I need the raised base between a motor's frame and its power connector. The leads are soldered to the connector outside, so the base must stow their slack, about a turn of four 2.4 mm wires.

Zero is the frame's painted flat, and distances across are from the base's centre. The frame has four M3 threads at the corners of a 27 square, each in a bare spot face 7.5 wide and 0.3 deep. The leads come out of a 10 mm hole 6 off centre. Opposite, also 6 off centre, is an earth screw whose 8 mm head stands 4.8 high. The connector has a 35 square flange with holes on the same 27 square. Its barrel is 25.4, and its cups reach 11 below the flange. Flat gaskets, 0.8 when squeezed, go under both joints.

The base must itself be earthed to the frame, and watertight to IP67. 2,000 a year; we'd rather not machine it.

To avoid machining, everything has to come out of the die, so it is A380 with draft on every wall and cored holes.

Earthing is the awkward point, because a rubber gasket insulates the base from the frame. Four studs of 6.5 therefore stand 1.1 proud of its underside: 0.8 through the gasket and 0.3 down into the bare spot faces. They make the contact and also stop the gasket from being crushed.

The screw holes run through studs and body, 4.2 at the bottom and narrowing to 3.5, so one set of long M3 screws can hold connector and base together. The bore is 27 at the top, clearing the barrel by 0.8 all round, and 28.6 at the bottom. That leaves 2.7 mm of wall to the screw holes.

The height is 19.5. The cups then end about 10 above the frame and the earth screw at 4.8, with 5 mm between them for the wires. A foot of 43, 5 thick, widens the lower sealing face.

CAD program (FreeCAD, mm):

```python
"""Power base. Zero is the foot's underside, 0.8 above the frame's flat, and z points to the connector."""

import math
import FreeCAD as App
import Part
from FreeCAD import Vector

DRAFT = 1  # die castings, degrees; their fillets of R0.5 to R1 are left out, but for the one between box and foot
CLEAR = {3: 3.4, 4: 4.5, 5: 5.5, 6: 6.6, 8: 9}  # ISO 273
GASKET_GAP = 0.8
BARE_DEPTH = 0.3
POWER = dict(flange=35, holes=27, shell=28.6, high=22.5, barrel=25.4, pin=2.4, rings=[(4, 5.5)])
POWER_FOOT, POWER_FOOT_H, POWER_BOX, POWER_BASE_H, POWER_BORE = 43, 5, 38, 19.5, 27
STUD_D = 6.5  # four bare studs pass the gasket, limit its squeeze and earth the power base on the frame
BASE_R = 2


def corners(across, up):
    return [(i * across / 2, j * up / 2) for i, j in ((1, 1), (-1, 1), (-1, -1), (1, -1))]


def core_pin(d, depth, mouth, way):
    """A cored hole, from its mouth along way, with its draft."""
    return Part.makeCone(d / 2, d / 2 - depth * math.tan(math.radians(DRAFT)), depth, mouth, way)


def rounded_square(size, r, z):
    """The outline of a square with rounded corners, at height z."""
    a = size / 2
    b = a - r
    m = b + r * math.sqrt(0.5)
    edges = []
    for turn in range(4):
        rot = App.Rotation(Vector(0, 0, 1), 90 * turn)
        start, end, middle, after = [
            rot.multVec(Vector(x, y, z)) for x, y in ((a, -b), (a, b), (m, m), (b, a))
        ]
        edges.append(Part.LineSegment(start, end).toShape())
        edges.append(Part.Arc(end, middle, after).toShape())
    return Part.Wire(edges)


def drafted_block(size, r, z, height, taper):
    """A rounded square block that narrows upward by taper degrees a side."""
    inset = height * math.tan(math.radians(taper))
    return Part.makeLoft(
        [rounded_square(size, r, z), rounded_square(size - 2 * inset, r - inset, z + height)],
        True,
        True,
    )


POWER_HOLES = corners(POWER["holes"], POWER["holes"])
STUD_H = GASKET_GAP + BARE_DEPTH

foot = drafted_block(POWER_FOOT, BASE_R, 0, POWER_FOOT_H, 2 * DRAFT)
box = drafted_block(POWER_BOX, BASE_R, POWER_FOOT_H, POWER_BASE_H - POWER_FOOT_H, 1.5 * DRAFT)
casting = foot.fuse(box).removeSplitter()

# the edges where the box meets the foot
joint = [
    e
    for e in casting.Edges
    if abs(e.CenterOfMass.z - POWER_FOOT_H) < 0.001
    and max(abs(e.CenterOfMass.x), abs(e.CenterOfMass.y)) < POWER_BOX / 2 + 0.1
]
casting = casting.makeFillet(0.8, joint)

casting = casting.cut(Part.makeCone(POWER_BORE / 2 + 0.8, POWER_BORE / 2, POWER_BASE_H))

stud_end = STUD_D / 2 - STUD_H * math.tan(math.radians(3 * DRAFT))
studs = [
    Part.makeCone(STUD_D / 2, stud_end, STUD_H, Vector(x, y, 0), Vector(0, 0, -1))
    for x, y in POWER_HOLES
]
casting = casting.fuse(studs).removeSplitter()

pins = [
    core_pin(CLEAR[3] + 0.8, POWER_BASE_H + STUD_H, Vector(x, y, -STUD_H), Vector(0, 0, 1))
    for x, y in POWER_HOLES
]
casting = casting.cut(pins)

result = casting
Part.show(result)
```
